- Turns a sliding tool shaft and lets it move 20 mm along the axis of a tightening spindle.
- Datum: the shoulder of the output shaft, forward positive. Ahead of it is an 11.33 mm seat, 24 mm long. Two opposite keyways, 4.05 mm wide, run back 2.5 mm and more from the shoulder.
- Tool shaft: 11 mm, with six grooves 2.6 mm wide and floors 4.45 mm from the axis; the grooves' outer edges have 0.25 mm chamfers. Its rear end is a full 11 mm head, 3 mm long, whose front face must stop at 47 mm. A neck, 8.8 mm in diameter and 2 mm long, parts the head from the grooves.
- It turns in a fixed sleeve of 13.5 mm bore. A plain bush, 13.1 mm bore, supports it at 64.4 to 72.4 mm.
- 12 Nm peak, both directions; side loads from the socket.
- Lightly oiled. 1,000 a year.

Between an 11 mm shaft and a 13.1 mm bush there is room for a wall of about 1 mm and no more. Torsion is still low: at 12 Nm the 13 x 11.3 mm section sees 65 MPa. The outside is also the bush's journal, so it is hardened and ground 42CrMo4.

Six inner teeth, 2.5 mm wide, fill the last 24.9 mm. At least 22 mm of them engage, with about 35 MPa on the flanks at 12 Nm. Their rear ends stop the tool shaft's head at 47 mm.

Behind them the bore opens to 11.2 mm for the head and 11.3 mm for the seat. Both are wider than the 11.1 mm spline, so the broach passes right through.

The tube is pressed and bonded on the 11.33 mm seat, 0.03 mm tight. Two milled dogs, 4 mm wide and 2.5 mm long, enter the keyways and back up the joint in torque.

The part in OpenSCAD (millimetres):

```openscad
// Spline tube. z = 0 is at the tips of the dogs, 2.5 mm behind the output shaft's shoulder; z points forward.

$fn = 96;
eps = 0.01;

EDGE = 0.3;  // lead-in chamfer
DOG_W = 4;
DOG_LEN = 2.5;
SPLINE_TUBE_D = 13;
SPLINE_TUBE_LEN = 74.4;
SPLINE_TUBE_BORE = [[11.3, 26.5], [11.2, 23], [9, 24.9]];  // seat, room for the slide's head, splines: the broach passes right through
SLIDER_D = 11;
SPLINES = 6;
GROOVE_W = 2.6;
GROOVE_FLOOR = 4.45;
SPLINE_PLAY = 0.1;

// Where that step begins.
function start(steps, index) =
    index == 0 ? 0 : start(steps, index - 1) + steps[index - 1][1];

// A cylinder with both rims chamfered.
module chamfered_cylinder(d, h) {
    rotate_extrude()
        polygon([
            [0, 0], [d / 2 - EDGE, 0], [d / 2, EDGE],
            [d / 2, h - EDGE], [d / 2 - EDGE, h], [0, h]
        ]);
}

// The stepped bore, open at z = 0.
module bore(steps) {
    for (i = [0 : len(steps) - 1])
        translate([0, 0, -eps])
            cylinder(d = steps[i][0], h = start(steps, i + 1) + eps);
}

// The broach of the sliding spline.
module hub_outline() {
    difference() {
        circle(d = SLIDER_D + SPLINE_PLAY);
        for (i = [0 : SPLINES - 1])
            rotate(i * 360 / SPLINES)
                translate([GROOVE_FLOOR + SPLINE_PLAY, -(GROOVE_W - SPLINE_PLAY) / 2])
                    square([2, GROOVE_W - SPLINE_PLAY]);
    }
}

// What the chamfer takes off the mouth of a bore that runs from z = 0 toward -z.
module lead_in(d) {
    translate([0, 0, -2 * EDGE])
        cylinder(r1 = d / 2 - EDGE, r2 = d / 2 + EDGE + eps, h = 2 * EDGE + eps);
}

module spline_tube() {
    difference() {
        chamfered_cylinder(SPLINE_TUBE_D, SPLINE_TUBE_LEN);

        bore(SPLINE_TUBE_BORE);
        mirror([0, 0, 1])
            lead_in(SPLINE_TUBE_BORE[0][0]);
        translate([0, 0, SPLINE_TUBE_LEN])
            lead_in(SPLINE_TUBE_BORE[2][0]);

        translate([0, 0, -eps])
            linear_extrude(SPLINE_TUBE_LEN + 2 * eps)
                hub_outline();

        // room beside the dogs
        for (side = [0, 1])
            mirror([0, side, 0])
                translate([-SPLINE_TUBE_D, DOG_W / 2, -eps])
                    cube([2 * SPLINE_TUBE_D, SPLINE_TUBE_D, DOG_LEN + eps]);
    }
}

spline_tube();
```
